Rear wheel of a tracked pool robot, not driven; it carries and guides the track. Datum: the axle, with z outward from the chassis wall.

- Journal: a fixed glass-filled bushing, 25.6 mm at z 1.6 tapering to 25.0 mm at z 27, with a flange face at z 1.6. A retaining disc stands at z 27.5.
- Keep clear of the disc's skirt and the cover's hooks: radius 20 to 24 mm beyond z 22. The side cover begins at z 30.5.
- Track: 3.5 mm belt, stretched to an inner radius of 61 mm. Inside it are ribs 4.5 mm high and 4.4 mm wide at 11.6 mm pitch along the belt's middle, in two rows, z 2.6 to 10 and z 13 to 28, staggered by half a pitch.

The track pulls with 33 N in each run, or 96 N in each if it jams; the weight adds 20 N. 30 rpm in sandy pool water, no grease. 40,000 a year.

With no grease, the wheel itself has to be the bearing material, so it is acetal running on the bushing. The load is light: even 2 × 96 + 20 N over 25 × 25 mm is about 0.3 MPa. The bore tapers with the journal and keeps 0.2 mm all round, which also gives the mould its draft. End play is 0.3 mm each side.

Thirty-four cogs in each row match the track: 2π × 62.75 / 34 = 11.6 mm. They stand in two staggered rows like the ribs, 68 in all, and the rim lies at 55.7 mm radius, 0.8 mm below the rib tips.

A flange 2.4 mm wide runs in the 3 mm gap between the rows, so the track is guided both ways without touching the cover.

Rim and web are both 2.6 mm thick, for even cooling. The web has four windows, and eight ribs tie hub to rim. They end at z 21.1, under the hooks. The mould simply opens and shuts.

The model, in build123d:

```python
"""Idler wheel."""

from functools import cache
from math import acos, atan2, cos, degrees, pi, radians, sin, tan
from build123d import *

SIDES = (-1, 1)
CUT = Mode.SUBTRACT
DRAFT = 1
BELT_R = 59
TRACK_GRIP = 2  # the wheels are so much larger, and stretch it by 1.3%: 33 N in each run, which goes slack at a pull of 66 N
WHEEL_R = BELT_R + TRACK_GRIP
COGS = 34
MODULE = 2
RING_TEETH = 50
SHIFT = 0.3
BACKLASH = 0.4
WHEEL_Z = (1.9, 29.5)
WHEEL_WEB = (11.5, 14.1)
HUB_END = 27.2
GUIDE_Z = (WHEEL_WEB[0] - 1.2, WHEEL_WEB[0] + 1.2)  # the wheel's flange, which runs between the track's two rows of ribs
BUSHING_D = 25.6


def lean(height, angle=DRAFT):
    return abs(height) * tan(radians(angle))


def post(at, d, z0, z1, angle=DRAFT):
    """A round post at (x, y), d across at z0, that tapers toward z1; a negative angle widens it."""
    plane = Plane((*at, z0), z_dir=(0, 0, z1 - z0))
    if not angle:
        return Solid.make_cylinder(d / 2, abs(z1 - z0), plane)
    return Solid.make_cone(d / 2, d / 2 - lean(z1 - z0, angle), abs(z1 - z0), plane)


def bore(at, d, z0, z1):
    return post(at, d, z0, z1, 0)


def frame(x, y, z, r=0, grow=0):
    """A level rectangle between limits, with corners of radius r, grown all round."""
    x, y = (sorted(v) if isinstance(v, (tuple, list)) else (-v, v) for v in (x, y))
    return cornered([(x[0], y[0]), (x[1], y[0]), (x[1], y[1]), (x[0], y[1])], z, r, grow)


def cornered(points, z, radii=0, grow=0):
    """A level polygon, given anticlockwise, with rounded corners, grown all round."""
    points = [Vector(*p, z) for p in points]
    radii = radii if isinstance(radii, (tuple, list)) else [radii] * len(points)
    edges, ends = [], []
    for before, p, after, r in zip(points[-1:] + points, points, points[1:] + points[:1], radii):
        u, v = (p - before).normalized(), (after - p).normalized()
        turn = atan2(u.cross(v).Z, u.dot(v))
        out = (u + v).cross(Vector(0, 0, 1)).normalized()
        p, side = p + out * (grow / cos(turn / 2)), 1 if turn > 0 else -1
        r = max(r + side * grow, 0.4) if r else 0
        reach = r * tan(abs(turn) / 2)
        ends.append((p - u * reach, p + v * reach))
        edges.append([Edge.make_three_point_arc(p - u * reach, p - out * (side * r * (1 / cos(turn / 2) - 1)), p + v * reach)] if r else [])
    return Wire([e for arc, (_, a), (b, _) in zip(edges, ends, ends[1:] + ends[:1]) for e in (*arc, Edge.make_line(a, b))])


def skinned(*wires):
    return Solid.make_loft(wires, ruled=True)


def pad(x, y, z0, z1, r=0, angle=DRAFT, grow=0):
    """A rib or block between limits at z0 that tapers toward z1; a negative angle widens it."""
    return skinned(frame(x, y, z0, r, grow), frame(x, y, z1, r, grow - lean(z1 - z0, angle)))


def polar(r, angle):
    return r * cos(radians(angle)), r * sin(radians(angle))


def on_axis(profile, angle=360):
    """A solid of revolution about z from a closed row of (radius, height); a third number rounds that corner."""
    section = Face(Wire.make_polygon([(r, 0, z) for r, z, *_ in profile]))
    for r, z, size in (p for p in profile if len(p) > 2 and p[2]):
        section = section.fillet_2d(size, [section.vertices().sort_by_distance((r, 0, z))[0]])
    return Solid.revolve(section, angle, Axis.Z)


def sector(r0, r1, a0, a1, z0, z1):
    return Rot(Z=a0) * on_axis([(r0, z0), (r1, z0), (r1, z1), (r0, z1)], a1 - a0)


def around(shape, count, start=0.0):
    return [Rot(Z=start + 360 * k / count) * shape for k in range(count)]


def gear_face(teeth, root, tip, thicker, z):
    """An involute outline with a tooth on +x; thicker is added to each tooth at the pitch circle."""
    pitch = MODULE * teeth / 2
    base = pitch * cos(radians(20))
    involute = lambda r: tan(acos(min(base / r, 1))) - acos(min(base / r, 1))
    half = lambda r: degrees((pi * MODULE / 2 + thicker) / (2 * pitch) + involute(pitch) - involute(r))
    start = max(base, root)
    radii = [start, start + (tip - start) * 0.4, tip]
    at = lambda r, a: Vector(*polar(r, a), z)
    edges = []
    for k in range(teeth):
        a, step = 360 * k / teeth, 360 / teeth
        edges += [Edge.make_three_point_arc(*[at(r, a + s * half(r)) for r in radii]) for s in SIDES]
        edges += [Edge.make_line(at(root, a + s * half(start)), at(start, a + s * half(start))) for s in SIDES if root < start]
        edges += [Edge.make_line(at(tip, a - half(tip)), at(tip, a + half(tip))), Edge.make_line(at(root, a + half(start)), at(root, a + step - half(start)))]
    return Face(Wire(edges))


PROFILE_SHIFT = 2 * SHIFT * MODULE * tan(radians(20))


def wheel(toothed):
    """z runs outward from the chassis wall. The drive wheel has a ring gear behind its spokes."""
    (z0, z1), (w0, w1), (g0, g1) = WHEEL_Z, WHEEL_WEB, GUIDE_Z
    ring = MODULE * (RING_TEETH / 2 + SHIFT)
    rim_in, rim_out, flange, root = ring + 1.25 * MODULE, BELT_R - 3.3, WHEEL_WEB[0], 0 if toothed else 1.3
    with BuildPart() as wheel:
        add(on_axis([(rim_in + 0.2, z0), (rim_out - 0.2, z0), (rim_out, g0), (WHEEL_R - 0.1, g0 + 0.2), (WHEEL_R - 0.1, g1 - 0.2), (rim_out, g1), (rim_out - 0.3, z1), (rim_in + 0.3, z1), (rim_in, w1, root),
                     (15.4, w1, root), (15.2, HUB_END), (BUSHING_D / 2 - 0.1, HUB_END), (BUSHING_D / 2 + 0.2, z0 + 0.4), (BUSHING_D / 2 + 0.6, z0), (15.4, z0), (15.6, w0, root), (rim_in + 0.05, w0, root)]))
        for row, (end, less) in enumerate(((z0, 0.12), (z1, 0.2))):
            cog = skinned(*[cornered([(rim_out - 1, -1.8 + d), (WHEEL_R - d, -1.25 + d), (WHEEL_R - d, 1.25 - d), (rim_out - 1, 1.8 - d)], z) for z, d in ((flange, 0), (end, less))])
            add(around(cog, COGS, 90 + (1 - row) * 180 / COGS))
        if toothed:
            gaps = Solid.extrude(gear_face(RING_TEETH, ring - 0.9 * MODULE, rim_in, PROFILE_SHIFT + BACKLASH / 2, w0 - 8), (0, 0, 8))
            add(bore((0, 0), 2 * rim_in + 1, w0 - 8, w0) - gaps)
            add(on_axis([(45, w1), (47, w0 + 1.2), (rim_in, w0 + 1.2), (rim_in, w1)]), mode=CUT)  # against sink over the teeth
        add(around(sector(23, 44, -24, 24, w0 - 1, w1 + 1), 4, 45), mode=CUT)
        add([rib for s in SIDES for rib in around(pad((14, rim_in + 1), (s * 4.5 - 0.9, s * 4.5 + 0.9), w0 + 1, w1 + 7), 4)])
    return wheel.part


@cache
def make_idler_wheel():
    return wheel(False)


result = make_idler_wheel()
```
